- Bed of a bench milling machine; carries a cross slide, a column and a drawer of electronics. At most 8 kg; 200 a year; chips and mist.
- Datum: lower front corner; x across, y along, z up.
- Two 12 mm rails, 275 long, at x 24 and 112, undersides at z 90; M3 from y 15 every 25.
- Ball screw at x 68, z 73. Supports 50 wide, feet at z 53, y 14–28 and 233–251, on M5 × 30 screws 37 apart that enter 8.5. The nut and its holder are 40 wide and reach down to z 57.
- Motor plate, 57 wide, against y 276, reaching down to z 43: two M4.
- Column against x 0 from y 282, 80 high: two M8. Its strap lies on y 300: four M6, two 5 mm dowels.
- Drawer from the side x 128: tray 178 × 88 at z 4, y 81–259; contents up to 42.5 high, 31 beyond y 234.
- Also on the side x 128: the drawer's panel, y 60–278, z 1–56, four M4; the spindle's wiring box, y 74–136, z 58–88, two M3, with an M4 earth screw inside it; a coolant union at y 40, z 12, one M4; a home flag, y 140–163, from z 75 up, two M3.
- Three M8 feet.
- Thrust along the screw: 2,800 N peak.

The rails must stay parallel to the screw, and the piece may weigh 8 kg. I mill it from one block of 6061-T6, 128 × 300 × 92 mm. It ends near 6 kg; the same shape in steel would weigh 17 kg.

Rail grooves and screw channel are cut last, in one set-up. The grooves are 12.1 mm wide and 2 mm deep, so each rail is pushed against one wall. The channel is 42 mm wide, which leaves 1 mm beside the nut, and widens to 52 mm at the supports.

The electronics bay is 90 mm deep and opens to the side. Its roof lies at z 47, 6 mm under the channel. Beyond y 234 it drops to z 38, because the drilled holes for the fixed support's M5 screws reach down to about z 41 and would break through.

The two M8 column screws pass through from the far side in deep counterbores, below the motor's recess.

The part in CadQuery (millimetres):

```python
"""Base. The bed of the machine's X axis, which runs along y, with the electronics bay in the side x 128."""

from math import radians, tan
import cadquery as cq

X_RANGE = (-75, 92)
DOWEL_GRIP = 0.02
SEAT = 2
SEAT_PLAY = 0.1
FOOT_H, FOOT_INSET, FOOT_M, FOOT_STUD = 15, 11, 8, 10
REAR_FOOT_Y = 277
BASE_W, BASE_L, BASE_H, BASE_CHAMFER = 128, 300, 92, 3
CHANNEL_W, SUPPORT_ROOM, CHANNEL_R = 42, 52, 5.5
BAY_FLOOR, BAY_DEPTH, BAY_R = 4, 90, 10.5
BAY_Y, BAY_H, BAY_LOW_END, BAY_LOW_H = (70, 234), 43, 268, 34  # it is lower under the X screw's support
PANEL_T = 1.5
PANEL_Y = (60, 278)
BOX_AT = (105, 73)
SPINDLE_BOX = (30, 62, 26)
EARTH_Y = 10
TAG_T = 0.8
UNION_Y = 40
UNION_Z = 12
X_GUIDE_W, X_GUIDE_H, X_GUIDE_L, X_GUIDE_PITCH, X_GUIDE_FIRST = 12, 8, 275, 25, 15  # MGN12H
X_RAIL_SPAN = 88
FEED_SCREW_L = 28  # SFK1204
BUFFER_T = 5
SERVO_W = 57
SUPPORT_H = 20
SUPPORT_EAR = 7
SUPPORT_HOLES = 37
CAP_AT, CAP_T, FIXED_L, FLOATING_L = 36, 5, 18, 14
FIXED_AT = CAP_AT + CAP_T
X_PLATE_T, PLATE_FOOT = 16, 30
X_SCREW_X, X_SCREW_Z, X_MOTOR_Y, X_NUT_Y = 68, 88, 292, 136
CHANNEL_FLOOR = X_SCREW_Z - SUPPORT_H - FOOT_H
COLUMN_Y = 282
COLUMN_T = 29
HEEL_SCREWS_Z = (10, 33)
STRAP_T = 12
STRAP_ROWS = (21.5, 69)
FLAG_T = 1
FLAG_W = 23
FLAG_EDGE = 5
STRAP_BACK = COLUMN_Y + COLUMN_T + STRAP_T
X_NUT_AT = X_MOTOR_Y - X_NUT_Y
X_TAIL = X_NUT_AT + FEED_SCREW_L - X_RANGE[0] + BUFFER_T
X_FLAG_Y = 140
PITCH = {3: 0.5, 4: 0.7, 5: 0.8, 6: 1, 8: 1.25}
CLEARANCE = {8: 9}
COUNTERBORE = {8: 14}
LARGE_DOWEL = (5, 14)


def grid(us, vs):
    """Points at all combinations of the coordinates."""
    return [(u, v) for u in us for v in vs]


def about(middle, span):
    return middle - span / 2, middle + span / 2


def stepped(*steps, top=0, point=False):
    """A hole from z = top downward, each step a diameter and the depth at which it ends; point: it ends in a 140 degree drill."""
    outline, z = [(0, top)], top
    for d, depth in steps:
        outline += [(d / 2, z), (d / 2, -depth)]
        z = -depth
    outline.append((0, z - point * d / 2 * tan(radians(20))))
    return cq.Workplane("XZ").polyline(outline).close().revolve(360, (0, 0), (0, 1)).val()


def tapped(m, depth):
    """A tapped hole; its drill goes two pitches further."""
    return stepped((m, depth), (m - PITCH[m], depth + 2 * PITCH[m]), point=True)


def tap(m, length, grip):
    """A tapped hole for a screw; grip is what its shank passes before it."""
    return tapped(m, round(length - grip + 1.5 * PITCH[m] + 0.3, 1))


def holes(tool, face, points):
    """The tool at each point of a face, going into the piece."""
    return face.pushPoints(points).eachpoint(lambda loc: tool.moved(loc), True)


def slab(xs, ys, zs):
    """A box between pairs of coordinates."""
    (x0, x1), (y0, y1), (z0, z1) = xs, ys, zs
    return cq.Workplane("XY").box(x1 - x0, y1 - y0, z1 - z0, centered=False).translate((x0, y0, z0))


floor, top, plate_y = CHANNEL_FLOOR, BASE_H, X_MOTOR_Y - X_PLATE_T
tail_y, fixed_y = X_MOTOR_Y - X_TAIL, X_MOTOR_Y - FIXED_AT

base = cq.Workplane("XY").box(BASE_W, BASE_L, BASE_H, centered=False).edges("|Y and >Z").chamfer(BASE_CHAMFER)

# channel of the X screw, with room for its supports and motor
base = base.cut(slab(about(X_SCREW_X, CHANNEL_W), (tail_y, BASE_L), (floor, top)))
for ys in ((tail_y - FLOATING_L - 3, tail_y + 3), (fixed_y - FIXED_L - 3, fixed_y + 3)):
    base = base.cut(slab(about(X_SCREW_X, SUPPORT_ROOM), ys, (floor, top)).edges("|Z").fillet(CHANNEL_R))
base = base.cut(
    slab(about(X_SCREW_X, SERVO_W + 2), (plate_y, BASE_L), (X_SCREW_Z - PLATE_FOOT - FOOT_H - 1, top + 10))
    .edges("|Y").fillet(CHANNEL_R)
)

# rail seats
for x in about(X_SCREW_X, X_RAIL_SPAN):
    seat = (x - X_GUIDE_W / 2, x + X_GUIDE_W / 2 + SEAT_PLAY)
    base = base.cut(slab(seat, (-5, X_GUIDE_L + 3.5), (top - SEAT, top)).edges("|Z").fillet(3.5))

# electronics bay
for end, height in ((BAY_Y[1], BAY_H), (BAY_LOW_END, BAY_LOW_H)):
    base = base.cut(
        slab((BASE_W - BAY_DEPTH, BASE_W), (BAY_Y[0], end), (BAY_FLOOR, BAY_FLOOR + height))
        .edges("|X").fillet(BAY_R)
    )

underside = cq.Workplane("YX")  # points are (y, x)
rail_face = cq.Workplane("XY", origin=(0, 0, top - SEAT))
channel_face = cq.Workplane("XY", origin=(0, 0, floor))
side = cq.Workplane("YZ", origin=(BASE_W, 0, 0))
back = cq.Workplane("ZX", origin=(0, BASE_L, 0))  # points are (z, x)
plate_face = cq.Workplane("ZX", origin=(0, plate_y, 0))

# feet
feet = [(FOOT_INSET, FOOT_INSET), (FOOT_INSET, BASE_W - FOOT_INSET), (REAR_FOOT_Y, BASE_W - FOOT_INSET)]
base = base.cut(holes(tapped(FOOT_M, FOOT_STUD + 2), underside, feet))

# heel screws, their heads sunk from the side
heel = stepped((COUNTERBORE[8], BASE_W - 22), (CLEARANCE[8], BASE_W))
base = base.cut(holes(heel, side, grid([BASE_L - 9], HEEL_SCREWS_Z)))

# blind holes for half a dowel
dowel_d, dowel_l = LARGE_DOWEL
dowel = stepped((dowel_d - DOWEL_GRIP, dowel_l / 2 + 1), (dowel_d - 0.2, dowel_l / 2 + 2), point=True)
base = base.cut(holes(dowel, back, grid(STRAP_ROWS, [18])))

# X rails
count = int((X_GUIDE_L - X_GUIDE_FIRST) // X_GUIDE_PITCH) + 1
rail_ys = [X_GUIDE_FIRST + k * X_GUIDE_PITCH for k in range(count)]
base = base.cut(holes(tap(3, 10, X_GUIDE_H - 4.5), rail_face, grid(about(X_SCREW_X, X_RAIL_SPAN), rail_ys)))

# X screw's supports and motor plate
support_ys = (fixed_y - FIXED_L / 2, tail_y - FLOATING_L / 2)
base = base.cut(
    holes(tap(5, 30, SUPPORT_H + SUPPORT_EAR - 5.5), channel_face, grid(about(X_SCREW_X, SUPPORT_HOLES), support_ys))
)
base = base.cut(holes(tap(4, 12, 4.5), plate_face, grid([X_SCREW_Z - 25 - FOOT_H], about(X_SCREW_X, 24))))

# straps to the column
base = base.cut(holes(tap(6, 30, STRAP_BACK - 6.5 - BASE_L), back, grid(STRAP_ROWS, (10, 27))))

# bay cover
cover = grid((PANEL_Y[0] + 5, PANEL_Y[1] - 5), (BAY_FLOOR + 18, BAY_FLOOR + 46))
base = base.cut(holes(tap(4, 10, PANEL_T), side, cover))

# X flag
flag = grid((X_FLAG_Y + FLAG_EDGE, X_FLAG_Y + FLAG_W - FLAG_EDGE), [BASE_H + 6 - FLAG_W + FLAG_EDGE])
base = base.cut(holes(tap(3, 6, FLAG_T), side, flag))

# spindle box, union and earth
box_y, box_z = BOX_AT
box_points = [(box_y + s * 27, box_z - s * 11.5) for s in (-1, 1)]
base = base.cut(holes(tap(3, 35, SPINDLE_BOX[2]), side, box_points))
base = base.cut(holes(tap(4, 20, 12), side, [(UNION_Y, UNION_Z)]))
base = base.cut(holes(tap(4, 8, TAG_T), side, [(box_y + EARTH_Y, box_z)]))

result = base
```
